A replaceable disc filter in the nose of a pipette controller keeps liquid out of the pump. This part joins the filter's upper spigot airtight to the fixed connector above it. Heights are from the filter's upper face when fitted.

- Spigot: male Luer slip, 4.44 mm across at the face, 3.96 mm at its tip, 8 mm high.
- Connector: a round socket with its mouth at 1.7 mm, 8.6 mm across there and 8.4 mm at its end, 10.25 mm up. The rim round the mouth is 11.4 mm outside.
- A screwed cone presses the filter up to this height.
- Users change the filter by hand, without tools. The part must then stay in the connector.
- It seals at 20 kPa, sucking or blowing. A slow leak would let the pipette drip within 30 s.
- Only filtered air reaches it, and it is never autoclaved.
- 10,000 a year.

Since a slow leak here makes the pipette drip, the gasket seals the filter in two places: round the spigot and on the filter's face. It is moulded in silicone, which stretches over the spigot and recovers after each change of filter.

The bore follows the Luer taper but is 0.5 mm smaller, from 3.94 mm at the face to 3.46 mm at the spigot's tip. The sleeve ends level with that tip, so it grips the whole 8 mm.

Outside, the sleeve is 9.0 mm across at the socket's 8.6 mm mouth and narrows to 8.8 mm. This press fit holds it without glue. It touches the socket over a larger area than the spigot, so it should stay behind when the filter is pulled; that is to be tested.

A flange 14 mm across and 2 mm thick lies between the filter and the socket's rim. The cone squeezes it to 1.7 mm, or 15%.

CAD program (OpenSCAD, mm):

```openscad
// Filter gasket, drawn unsqueezed. Z points up from the level of the fitted
// spigot's tip, 8 mm above the filter's upper face.

$fn = 96;

FILTER_TOP = -8;
SOCKET_END = -6.3;
SEAL_D = 8.6;

// male Luer slip, ISO 80369-7
LUER_D = 3.96;
LUER_L = 8;
LUER_TAPER = 0.06;

// A solid about Z through (radius, z) points.
module turned(profile) {
    rotate_extrude()
        polygon(profile);
}

function luer_radius(from_tip) = (LUER_D + LUER_TAPER * from_tip) / 2;

face = FILTER_TOP - 0.3;
top = FILTER_TOP + LUER_L;
grip = 0.25;

turned([
    [luer_radius(LUER_L) - grip, face],
    [7, face],
    [7, SOCKET_END],
    [SEAL_D / 2 + 0.2, SOCKET_END],
    [SEAL_D / 2 + 0.1, top],
    [luer_radius(0) - grip, top]
]);
```
